Design the plate at the bottom of a steel column that carries a robot arm of 1.9 m reach. Any tilt here is magnified at the arm's end.

- Above: a square column, 180 x 180 mm with 8 mm wall, centred and welded on.
- Below: a 12 mm steel deck with eight M12 threads, at the corners and mid-sides of a 250 mm square about the column's axis.
- An air hose rises through a 60 mm hole in the deck, on the same axis.
- Load: a tilting moment of 1,534 N m in any direction.
- Outside the column, other equipment starts 45 mm above the deck; plate and screw heads stay below that.
- The column must come off the deck again for service.
- Needed: 200 a year.

Tilt matters more than strength here, so the plate is thick: 20 mm S235, laser-cut, which also welds readily to the column.

At 300 mm square it leaves 25 mm from each outer screw's centre to the edge. The screws sit 35 mm out from the column's faces, so an M12 head of 18 mm has 26 mm beside it for a tool. The worst screws pull about 1.5 kN each. Three of them at 35 mm bend the plate at the column's face with 162 N m, which is 8 MPa over its full width. A 10 mm plate would carry that too, but would flex eight times as much.

The eight holes are 13.5 mm, so the welded pedestal drops onto the deck's threads in spite of weld distortion. The central 60 mm hole matches the deck's. With 12 mm heads the stack is 32 mm high, below the 45 mm limit.

The model, in build123d:

```python
"""Pedestal sole."""

from build123d import *

UP = (Align.CENTER, Align.CENTER, Align.MIN)
DOWN = (Align.CENTER, Align.CENTER, Align.MAX)
CUT = Mode.SUBTRACT
CLEAR = {4: 4.5, 5: 5.5, 6: 6.6, 8: 9, 10: 11, 12: 13.5, 16: 18}
PEDESTAL_T = 20
SOLE = 300
CABLE_WAY = 60
SOLE_BOLTS = [(x, y) for x in (-125, 0, 125) for y in (-125, 0, 125) if x or y]


def drill(places, diameter, depth):
    with Locations(*places):
        Cylinder(diameter / 2, depth, align=DOWN, mode=CUT)


def pierce(points, diameter, thickness):
    drill([(x, y, thickness) for x, y in points], diameter, thickness)


with BuildPart() as sole:
    Box(SOLE, SOLE, PEDESTAL_T, align=UP)
    pierce(SOLE_BOLTS, CLEAR[12], PEDESTAL_T)
    pierce([(0, 0)], CABLE_WAY, PEDESTAL_T)

result = sole.part
```
